A 350 g dancing toy stands on two shoes that tilt freely at the ankle, so that they lie flat while the legs swing. This is the upper of the right one. From a datum on the floor under the ankle: a 3 mm pin, 12 long, lies fore and aft at z 20, centred 3.3 forward. The leg on it is 6 thick and 11 wide, and its shin leans 10° inward going up. The foot must turn 19° inward and 5° outward from there, and no further. A screwed-on sole closes the shoe at z 2.5, on an outline reaching 18 inward, 26.5 outward, 41.5 forward and 25 back. It supports the pin from below at 7.4 forward and 0.8 back, stops it at both ends, and takes 2.6 mm screws at 24 forward, 4 outward and at 9.5 back, 1 inward, through to z 6.2. The other shoe's ankle is 44 away. A child may pull the foot with 90 N. Blue must not wear off. 200,000 a year.

The sole takes the weight through the pin, so this piece mainly has to locate the pin and hold it down when the foot is pulled. I mould it in blue ABS as a dome with 2.2 mm walls, open below.

Two ribs, each tapering to 1.5 mm thick at its lower end, come down inside and end at the pin's axis in half-round seats. The sole brings the other halves. The pin is trapped without a cross hole. A 90 N pull gives 90 / (2 × 1.5 × 3) = 10 MPa on the seats.

A collar rises above the dome and hides the ankle. Its slot is 6.4 mm wide for the 6 mm leg, and the slot's ends are cut to the leg's outline at 19° and 5°, so they are the stops.

Two 5.4 mm posts end at z 6.2, with pilots of 2.1 mm for the sole's screws. The inner side stays within 18 mm of the ankle, which leaves 8 mm between the uppers when the feet close. The toe carries a cap raised by 0.35 mm. The cap's rear edge leans 6° forward going up, so that it draws with the mould's upward pull. Leaning 6° back, it would undercut that pull by up to 0.35 mm on both flanks.

The part in FreeCAD (millimetres):

```python
"""Right shoe."""

import math
import FreeCAD as App
import Part
from FreeCAD import Vector

WALL = 2.2  # shells
BORE_DRAFT = 0.6
PLAY = 0.2  # between moulded pieces that move
BIG_SCREW = dict(long=8, pilot=2.05, clear=2.9, boss=5.4, well=5.5)  # 2.6 tapping screw
PIN = 3
PIN_PLAY = 0.1
CRANK_Z, THROW = 61, 5
HIP_X, HIP_Z = 16, 44
ANKLE_X, ANKLE_Z, ANKLE_IN, ANKLE_OUT = 22, 20, 19, 5
PIN_Z = CRANK_Z + THROW  # crank pin at the top: legs closed, head upright
LEG_Y = -3.3
LEG_T = 6
LEG_W = 11
LEG_KNEE = 31
SHOE = ((-1, 25), (-11, 22), (-17, 13), (-18, 0), (-17.5, -14), (-15, -28), (-8, -38), (3, -41.5), (15, -39.5), (24, -31), (26.5, -18), (23.5, -3), (18, 11), (10, 21))
SHOE_TOP, SHOE_H, SHOE_FULL, TOE_CAP_Y, TOE_CAP = (2, -9), 24.3, 2.6, -14, 0.35
SOLE_Z = 0.5
SOLE_T = 2
COLLAR_X, COLLAR, COLLAR_Z, COLLAR_SLOPE, COLLAR_TAPER = -0.5, (27, 30), 31.6, 20, 13
SHOE_SCREWS, SHOE_SEAT = ((4, -24), (-1, 9.5)), 6.2


def post(x, y, z0, z1, d, draft=0.0):
    """A boss or hole along z, d across at z0, narrowing toward z1."""
    long = z1 - z0
    return Part.makeCone(d / 2, d / 2 - long * math.tan(math.radians(draft)), long, Vector(x, y, z0))


def one(shape):
    return max(shape.Solids, key=lambda s: s.Volume)


def spline(points, knots):
    """The smooth closed curve through these points."""
    curve = Part.BSplineCurve()
    curve.interpolate(Points=points, PeriodicFlag=True, Parameters=knots)
    return curve


def ring(points, like, inset=0.0):
    """Points of the closed curve through these (counter-clockwise), two a span, so far inside it; paced as the curve like."""
    knots = [0.0]
    for a, b in zip(like, like[1:] + like[:1]):
        knots.append(knots[-1] + math.dist(a, b))
    curve = spline([Vector(x, y, 0) for x, y in points], knots)
    at = [a + (b - a) * f for a, b in zip(knots, knots[1:]) for f in (0, 0.5)]
    spots = []
    for u in at:
        p, t = curve.getD1(u)
        t.normalize()
        spots.append(Vector(p.x - inset * t.y, p.y + inset * t.x, 0))
    return spots, at + knots[-1:]


def closed(points, z):
    """A smooth closed wire at height z."""
    spots, knots = ring(points, points)
    return Part.Wire([spline([Vector(p.x, p.y, z) for p in spots], knots).toShape()])


def shrunk(points, centre, f):
    return tuple((centre[0] + (x - centre[0]) * f, centre[1] + (y - centre[1]) * f) for x, y in points)


def oval(x, y, w, h):
    return tuple((x + w / 2 * math.cos(k * math.pi / 6), y + h / 2 * math.sin(k * math.pi / 6)) for k in range(12))


def pillow(rim, crest, high, inset=0.0, full=2.0, floor=0.0):
    """A dome lofted from its rim up to a flat crest, along z; with inset, the room inside it.
    full: 2 rounds it as an ellipse, more is squarer. floor: height of the plane that it stands on."""
    (low, knots), (top, _) = ring(rim, rim, inset), ring(crest, rim)
    sections = []
    for k in range(9):
        t = math.radians(k * 88 / 8)
        reach = (abs(math.cos(t)) ** full + math.sin(t) ** full) ** (-1 / full)
        end = math.radians(88)
        up, inward = reach * math.sin(t) / math.sin(end), (1 - reach * math.cos(t)) / (1 - math.cos(end))
        inward = min(0.96 * inward + 0.04 * up, 1) if k < 8 else 1
        flat = [a + (b - a) * inward for a, b in zip(low, top)]
        rise = (high - inset) * (up if k < 8 else 1) * (0.995 if k == 7 else 1)
        sections.append(Part.Wire([spline([Vector(p.x, p.y, floor + rise) for p in flat], knots).toShape()]))
    return one(Part.makeLoft(sections, True, False, False, 8))


HIP_WAY = Vector(HIP_X, HIP_Z - PIN_Z, 0).normalize()  # from the crank pin through the left hip, in (x, z)
KNEE, FOOT = HIP_WAY * LEG_KNEE, Vector(ANKLE_X, ANKLE_Z - PIN_Z, 0)
SHIN_LEAN = math.degrees(math.atan2(FOOT.x - KNEE.x, KNEE.y - FOOT.y))
SOLE_TOP = SOLE_Z + SOLE_T
SADDLE_Y = tuple(LEG_Y + side * (LEG_T / 2 + PLAY + 0.9) for side in (1, -1))
ANKLE_PIN_L = 12


def shoe_dome(inset=0.0):
    return pillow(SHOE, shrunk(SHOE, SHOE_TOP, 0.1), SHOE_H, inset, SHOE_FULL, SOLE_TOP)


def behind_toe_cap():
    """A large block on the sole's plane, from the rear edge of the toe cap backward."""
    edge = lambda z: TOE_CAP_Y - (z - SHOE_H) * math.tan(math.radians(6))
    corners = [Vector(-50, y, z) for y, z in ((edge(SOLE_TOP), SOLE_TOP), (50, SOLE_TOP), (50, 50), (edge(50), 50))]
    return Part.Face(Part.makePolygon(corners + corners[:1])).extrude(Vector(100, 0, 0))


def collar(inset=0.0):
    sections = []
    for z in (14 - inset, 42):
        grown = 2 * (z - 20) * math.tan(math.radians(COLLAR_TAPER)) + 2 * inset
        sections.append(closed(oval(COLLAR_X, -1, COLLAR[0] - grown, COLLAR[1] - grown), z))
    cone = Part.makeLoft(sections, True, True)
    above = Part.makeBox(200, 200, 200, Vector(-100, -100, 0))
    above.Placement = App.Placement(Vector(0, 0, COLLAR_Z - inset), App.Rotation(Vector(0, 1, 0), -COLLAR_SLOPE))
    return one(cone.cut(above))


def leg_mouth():
    """The slot in the collar: its ends are the ankle's stops."""
    y0, y1 = LEG_Y - LEG_T / 2 - PLAY, LEG_Y + LEG_T / 2 + PLAY
    corners = []
    for side, reach in ((1, 4), (1, 22), (-1, 22), (-1, 4)):
        lean = math.radians(SHIN_LEAN + (-ANKLE_OUT if side > 0 else ANKLE_IN))
        corners.append(Vector(side * LEG_W / 2 * math.cos(lean) - reach * math.sin(lean), y0, ANKLE_Z + reach * math.cos(lean) + side * LEG_W / 2 * math.sin(lean)))
    return Part.Face(Part.makePolygon(corners + corners[:1])).extrude(Vector(0, y1 - y0, 0))


def fin(x0, x1, y0, y1, z0, z1, draft=0.5):
    """A rib along z, narrowing from z0 down to z1."""
    lean = (z0 - z1) * math.tan(math.radians(draft))
    wedge = Part.makeWedge(x0, -z0, y0, y0 + lean, x0 + lean, x1, -z1, y1, y1 - lean, x1 - lean)
    return wedge.rotated(Vector(0, 0, 0), Vector(1, 0, 0), -90)


def make_left_shoe():
    """Its origin is on the floor, under the ankle."""
    stands = [post(x, y, SHOE_SEAT, 40, BIG_SCREW["boss"], -0.5) for x, y in SHOE_SCREWS]
    stands += [fin(-4.5, 4.5, y - 0.9, y + 0.9, 38, ANKLE_Z) for y in SADDLE_Y]  # bearings of the ankle pin
    room = one(shoe_dome(WALL).fuse(collar(WALL)))

    # toe cap; its rear edge leans forward going up, to draw from the mould
    shoe = one(shoe_dome(-TOE_CAP).cut(behind_toe_cap().cut(shoe_dome())))
    shoe = one(shoe.fuse(collar()))
    shoe = shoe.cut(one(room.cut(stands)))
    shoe = shoe.cut(leg_mouth())
    shoe = shoe.cut(Part.makeCylinder((PIN + PIN_PLAY) / 2, ANKLE_PIN_L, Vector(0, LEG_Y - ANKLE_PIN_L / 2, ANKLE_Z), Vector(0, 1, 0)))
    for x, y in SHOE_SCREWS:
        shoe = shoe.cut(post(x, y, SHOE_SEAT, SHOE_SEAT + (13 if y < 0 else 11), BIG_SCREW["pilot"] + 0.06, BORE_DRAFT))
    return shoe


result = make_left_shoe().mirror(Vector(0, 0, 0), Vector(1, 0, 0))
Part.show(result)
```
